Base of a wheeled robot: it joins castors, wheel drives, batteries and body. Datum: plate centre; x across, y rearward, mm.

- Castors below at (0, −274) and (±240, 274), each with M8 at ±30, ±40. Batteries stand flat above them.
- Front castor bar: M8 at (±210, −274 ± 40).
- Wheel springs' guide bolts: M8 at (±226, 64).
- Pivot blocks at (±207.5, −182): M6 at ±20, ±16.5.
- M6 screws from below into corner posts (±286.7, ±296.8; ±259.8, ±323.7), panel rails (±55, ±325.5), battery posts (±262, ±93) and tray posts (±55, ±35).
- M25 cable glands at (±22, −25).
- Fuse and plug holders: M4 at (−269, 175 ± 42), (269, −175 ± 62), (283, 175 ± 62).
- The body's outer faces lie at x ±298 and y ±335, its corners have R48.
- Load: 2,500 N, spread between the castor lines.
- 10 a year, indoors.

Everything bolts to this plate, so I want one flat piece with all hole patterns in it, not a welded frame that must be machined afterwards. It is 6061, laser cut to 596 × 670 with R48 corners, flush with the body. Threads and countersinks follow in a drill jig.

Thickness is 12 mm. As a beam 596 wide over 548 mm, 2,500 N gives 171 N·m on 14,304 mm³, or 12 MPa. Strength would allow less, but the threads would not: the castors' M8 screws sink their heads 5 mm into the top, so that the batteries lie flat, and 7 mm of thread remains. These screws stay in the plate as studs, and the castors come off from below with nuts.

The M6 screws for posts and rails are countersunk from below. Spring guides, pivot blocks, glands and holders screw straight into tapped holes, so nothing has to be held with a nut under the batteries.

CAD program (CadQuery, mm):

```python
"""Floor plate."""

import math
import cadquery as cq

SIDES = (1, -1)
CLEAR = {3: 3.4, 4: 4.5, 5: 5.5, 6: 6.6, 8: 9, 10: 11}  # ISO 273 medium
SHEET = 2


def grid(xs, ys):
    return [(x, y) for x in xs for y in ys]


def both(value):
    return (value, -value)


def around(centres, offsets):
    return [(x + dx, y + dy) for x, y in centres for dx, dy in offsets]


BASE_W, BASE_L, CORNER_R = 596, 670, 48
FLOOR_T = 12
CORNER_X, CORNER_Y, SIDE_X, END_Y = BASE_W / 2 - CORNER_R, BASE_L / 2 - CORNER_R, BASE_W / 2, BASE_L / 2
POST_PORTS = [(38 * math.cos(math.radians(a)), 38 * math.sin(math.radians(a))) for a in (15, 75)]
PANEL_RAIL = (15, 200, 30)
FLOOR_RAIL_SCREWS = grid(both(55), both(END_Y - SHEET - PANEL_RAIL[0] / 2))  # behind scanner and docking contacts
CASTOR_Y = 274
CASTOR_X = 240
CASTOR_BOLTS = grid(both(30), both(40))
CASTORS = [(0, -CASTOR_Y), (CASTOR_X, CASTOR_Y), (-CASTOR_X, CASTOR_Y)]
BAR_SCREWS = [(x, -CASTOR_Y + y) for x in both(CASTOR_X - 30) for y in both(40)]
BAR_ROWS = both(93)
BAR_BOLT_X = 262
BATTERY_POSTS = grid(both(BAR_BOLT_X), BAR_ROWS)
TRAY_POSTS = grid(both(55), both(35))
FLOOR_HOLES = grid(both(22), [-25])
GLAND = 25
SWING_X = 245
PIVOT = (-182, 31)
PIVOT_BLOCK = (60, 44, 45)
PIVOT_COLLAR = (36, 6)
PIVOT_X = SWING_X - PIVOT_COLLAR[1] - 1.5 - PIVOT_BLOCK[0] / 2
PIVOT_SCREWS = grid(both(20), both(16.5))
SPRING_Y = 64
SPRING_X = SWING_X - 19
# width along y and centre of each bought box, with a foot strip on each side
UNITS = {
    "Main fuse": (70, (-269, 175)), "Fuse block": (110, (269, -175)),  # both face a side panel
    "Battery connector": (110, (283, 175))}
UNIT_LIP = 14
UNIT_SCREWS = [(x, y + s * (w + UNIT_LIP) / 2) for w, (x, y) in UNITS.values() for s in SIDES]

FLOOR_PORTS = [(sx * (CORNER_X + x), sy * (CORNER_Y + y)) for sx in SIDES for sy in SIDES for x, y in POST_PORTS] + FLOOR_RAIL_SCREWS

plate = cq.Workplane("XY").rect(BASE_W, BASE_L).extrude(FLOOR_T).edges("|Z").fillet(CORNER_R)

# For ISO 10642 heads, 2.24 d across.
plate = (
    plate.faces("<Z").workplane(origin=(0, 0, 0))
    .pushPoints(FLOOR_PORTS + BATTERY_POSTS + TRAY_POSTS)
    .cskHole(CLEAR[6], 2.24 * 6, 90)
)
plate = (
    plate.faces(">Z").workplane(origin=(0, 0, FLOOR_T))
    .pushPoints(around(CASTORS, CASTOR_BOLTS))
    .cskHole(8, 2.24 * 8, 90)  # these screws stay in, as the castors' studs
)

for places, d in (
    (BAR_SCREWS + grid(both(SPRING_X), [SPRING_Y]), 8),
    (around(grid(both(PIVOT_X), [PIVOT[0]]), PIVOT_SCREWS), 6),
    (FLOOR_HOLES, GLAND),
    (UNIT_SCREWS, 4),
):
    plate = plate.faces(">Z").workplane(origin=(0, 0, FLOOR_T)).pushPoints(places).hole(d)

result = plate
```
